Design the tremolo lever that a child swings with one finger on a toy guitar, 18° clockwise from rest. From its pivot axis (x right, y up the neck) and the body's seam (z), the face lies at z = 10; the bearing is a 13.2 mm bore from z = 4 up to a collar top at z = 12.35. Inside, a crank slips over the lever's lower end, with a 13.1 mm bore seated at z = 0.4 and six equally spaced keys reaching in to a radius of 5.4 mm, the one at +x 3.4 mm wide and the others 2 mm. The crank's 8.4 mm central tube rises to z = 12, and a 2.6 mm screw passes through it to z = 18. A trim plate fills the space left of x = 1.8 above y = 20. The finger works near (15, 62), where a 90 N pull away from the face must not break the lever. 100,000 a year.

The pull bends the stem with 90 × 64 = 5,760 N·mm. I choose acetal, which slides well in a plastic bore and is tough, and mould arm and stem in one piece.

The stem is a tube, about 13 mm outside and 8.7 mm inside at its top, where the pull gives about 33 MPa, roughly half of acetal's yield. Its lower end has six grooves for the crank's keys, one wider, so the crank fits one way only. A boss inside the tube meets the crank's tube at z = 12 and takes the screw.

The arm is 10 mm wide and 10.5 mm deep, and its underside stands 2.5 mm off the face. It is cored from below to keep the plastic thin. In the elbow, which is also twisted, I use separate round cores and leave webs between them; the straight part has one long pocket. Five low studs, 0.7 mm high, run along its top.

The part in CadQuery (millimetres):

```python
"""Lever."""

import math
import cadquery as cq

WALL = 2
DRAFT, RIB_DRAFT = 1.5, 0.6  # degrees
PLAY, ROOT_R = 0.2, 0.5
BOSS = 5.5
PILOT = 2
POST = 8.4
LEVER = [(0.5, -11.5, 7), (20, 15, 10), (20, 65, 4.5), (10, 65, 4.5), (10, 18, 4), (-11, 0.5, 7)]
LEVER_Z, LEVER_H, LEVER_EDGE = 12.5, 10.5, 1.6
LEVER_CORES = [(2.8, 8, 2.6), (7.4, 3.8, 2.4), (9, 9.8, 4), (13.6, 15, 4.2), (15, 21.5, 4), (15, 28, 4.4)]  # x, y, diameter; round, so that the elbow bears twisting
LEVER_POCKET = (15, 47), 5.2, 30  # middle, width, length
LEVER_STUDS = [(15, 53.5, 6), (15, 44, 6), (15, 31, 6), (15, 24.5, 3), (15, 20, 3)]  # x, y, diameter
STEM_D = 13
STEM_END = 0.6
STEM_BOSS_Z = 12
SLEEVE_END = 4
SPLINES, SPLINE_R = [3.4, 2, 2, 2, 2, 2], 5.4  # widths; the wide one lets the crank on in one position only


def tan(degrees):
    return math.tan(math.radians(degrees))


def outline(corners):
    points = [c[:2] for c in corners]
    sketch = cq.Sketch().polygon(points + points[:1])
    for x, y, r in corners:
        sketch = sketch.reset().vertices(cq.selectors.NearestToPointSelector((x, y, 0))).fillet(r)
    return sketch.reset()


def drafted(sketch, root, tip, edge=0, angle=DRAFT, at=(0, 0)):
    """A body that narrows from the height root to the height tip, where its edge is rounded."""
    body = cq.Workplane("XY", origin=(*at, root)).placeSketch(sketch).extrude(tip - root, taper=angle)
    return body.faces(">Z").edges().fillet(edge) if edge else body


def post(d, root, tip, at=(0, 0)):
    """A drafted round post, d across at its tip."""
    height = abs(tip - root)
    cone = cq.Solid.makeCone(
        d / 2 + height * tan(RIB_DRAFT),
        d / 2,
        height,
        cq.Vector(*at, root),
        cq.Vector(0, 0, math.copysign(1, tip - root)),
    )
    return cq.Workplane(obj=cone)


def block(w, l, root, tip, r, at=(0, 0)):
    """A drafted rib or pocket, w by l at its tip."""
    grow = 2 * abs(tip - root) * tan(RIB_DRAFT)
    sketch = cq.Sketch().rect(w + grow, l + grow).vertices().fillet(r).reset()
    return drafted(sketch, root, tip, angle=RIB_DRAFT, at=at)


def pilot(mouth, end):
    return post(PILOT + 0.05 - 2 * abs(end - mouth) * tan(RIB_DRAFT), mouth, end)


def boss(root, tip):
    """A screw boss with a fillet at its foot."""
    r = BOSS / 2 + (root - tip) * tan(RIB_DRAFT)
    return (
        cq.Workplane("XZ")
        .polyline([
            (0, root + 0.5), (r + 1, root + 0.5), (r + 1, root + 0.1),
            (r, root + 0.1), (BOSS / 2, tip), (0, tip),
        ])
        .close()
        .revolve(360, (0, 0, 0), (0, 1, 0))
        .edges("%CIRCLE")
        .edges(cq.selectors.RadiusNthSelector(1))
        .fillet(ROOT_R)
    )


def stud(d, root, tip, edge, at):
    return drafted(cq.Sketch().circle(d / 2), root, tip, edge, at=at)


top = LEVER_Z + LEVER_H
lever = drafted(outline(LEVER), LEVER_Z, top, LEVER_EDGE)
for x, y, d in LEVER_CORES:
    lever = lever.cut(post(d, LEVER_Z, top - WALL, at=(x, y)))
lever = lever.cut(block(*LEVER_POCKET[1:], LEVER_Z, top - WALL, r=2.5, at=LEVER_POCKET[0]))
for x, y, d in LEVER_STUDS:
    lever = lever.union(stud(d, top, top + 0.7, 0.5, at=(x, y)))
lever = lever.union(post(STEM_D - PLAY, LEVER_Z, STEM_END))  # a tube, fluted for the crank's splines
lever = lever.cut(post(POST + 0.1, STEM_END, top - WALL))
lever = lever.union(boss(top - WALL, STEM_BOSS_Z))
lever = lever.cut(pilot(STEM_BOSS_Z, top - WALL + 0.6))
for i, width in enumerate(SPLINES):
    flute = (
        cq.Workplane("XY", origin=(SPLINE_R - PLAY / 2, 0, STEM_END))
        .box(WALL, width + PLAY, SLEEVE_END - STEM_END, centered=(False, True, False))
        .rotate((0, 0, 0), (0, 0, 1), i * 360 / len(SPLINES))
    )
    lever = lever.cut(flute)

result = lever
```
